Two signal contacts in a car charger's socket each receive a 3 mm plug pin and pass 20 mA to a 0.5 mm² wire, so 40,000 are needed a year. Each is loaded from behind into a plastic chamber and held by a retainer, whose front face is the datum, with z toward the plug. The chamber is 6.3 mm across at z 1.2, past its lead-in, narrows by 0.7° a side and ends at z 28. An O-ring 4 × 1.5 must seal the contact in it near the mouth. The retainer has a 3.9 mm hole for the wire end and a key, 1.1 high, that starts 2.05 from the axis. The power contacts beside it reach z 32.8 and must touch first, and the socket works outdoors from −35 °C.

Turned brass gives the bore, the seal groove and the wire's barrel in one piece, and leaded brass cuts cleanly. Silver plating keeps a small signal from meeting oxide.

- **Length:** 27.8 mm in front of the retainer, 0.2 short of the chamber's end and 5 behind the power contacts, so it touches after them.
- **Fingers:** two crossed slits, 0.6 wide and 13 deep, make four. Their bore is 2.85, so a 3 mm pin springs each out by 0.075 and they grip without another spring. A neck of 4.4 leaves a 0.6 mm wall that bends easily. Behind the contact band the bore is 3.2, where the pin runs free.
- **Outside:** 5 mm, which leaves the fingers 0.3 of room in the chamber's narrow end.
- **Collar:** 5.8 across. Its groove, 4 in diameter and 2 wide, squeezes the O-ring by about a quarter, and a flat on its back meets the key, so the wire cannot turn the contact.
- **Barrel:** 3 mm outside, bored 1.4 for the wire.

CAD program (OpenSCAD, mm):

```openscad
// Pilot sleeve.

$fn = 96;
eps = 0.01;

CRIMP_L = 12;

// the sleeve
length = 27.8;
pin = 3;
outside = 5;
barrel = 3;
wire = 1.4;

// its fingers
finger = 13;
neck = 4.4;
head = 4;
bore = 2.85;

step = 0.4;
collar = 6;
BORE_PAST_SLIT = 2;
CRIMP_BORE_L = 10;
SLIT_W = 0.6;
KEY_MARGIN = 0.5;  // the collar's flat: how far off the barrel
KEY_L = 1.2;       // and its length
SEAL_GROOVE = [1, 2, 4];
CONTACT_L = 4;         // the band that grips the pin
CONTACT_RELIEF = 0.2;  // and the bore behind it

// Radius and z, from the mouth to the collar's back; the fingers bend in their necks.
function sleeve_outside() =
    let (r = outside / 2, ramp = outside - neck, root = length - finger - 0.5)
    [
        [r - 0.2, length],
        [r, length - 0.2],
        [r, length - head],
        [neck / 2, length - head - ramp],
        [neck / 2, root],
        [r, root - ramp],
        [r, collar + 2 * step],
        [r + step, collar],
        [r + step, 0]
    ];

// Radius and z, from the floor to the mouth: a relief in which the pin runs free, contact band, and lead-in.
function sleeve_bore() =
    let (
        band = bore / 2,
        relief = (pin + CONTACT_RELIEF) / 2,
        floor_z = length - finger - BORE_PAST_SLIT
    )
    [
        [0, floor_z],
        [band, floor_z],
        [band, floor_z + 1],
        [relief, floor_z + 1.5],
        [relief, length - CONTACT_L - 1],
        [band, length - CONTACT_L],
        [band, length - 0.7],
        [band + 0.4, length]
    ];

crimp = [
    [barrel / 2, 0],
    [barrel / 2, -CRIMP_L],
    [wire / 2, -CRIMP_L],
    [wire / 2, CRIMP_BORE_L - CRIMP_L],
    [0, CRIMP_BORE_L - CRIMP_L]
];

module bush(bore, outside, z0, z1) {
    translate([0, 0, z0])
        difference() {
            cylinder(d = outside, h = z1 - z0);
            translate([0, 0, -eps])
                cylinder(d = bore, h = z1 - z0 + 2 * eps);
        }
}

// Slit into four fingers that spring onto the plug's pin, with a keyed collar for its O-ring and a crimp barrel behind.
module contact_sleeve() {
    difference() {
        rotate_extrude()
            polygon(concat(sleeve_outside(), crimp, sleeve_bore()));

        bush(outside - SEAL_GROOVE[0], 2 * outside, SEAL_GROOVE[1], SEAL_GROOVE[2]);

        translate([barrel / 2 + KEY_MARGIN, -outside / 2, -eps])
            cube([outside, outside, KEY_L + eps]);

        for (a = [0, 90])
            rotate([0, 0, a])
                translate([-SLIT_W / 2, -outside, length - finger])
                    cube([SLIT_W, 2 * outside, finger + eps]);
    }
}

contact_sleeve();
```
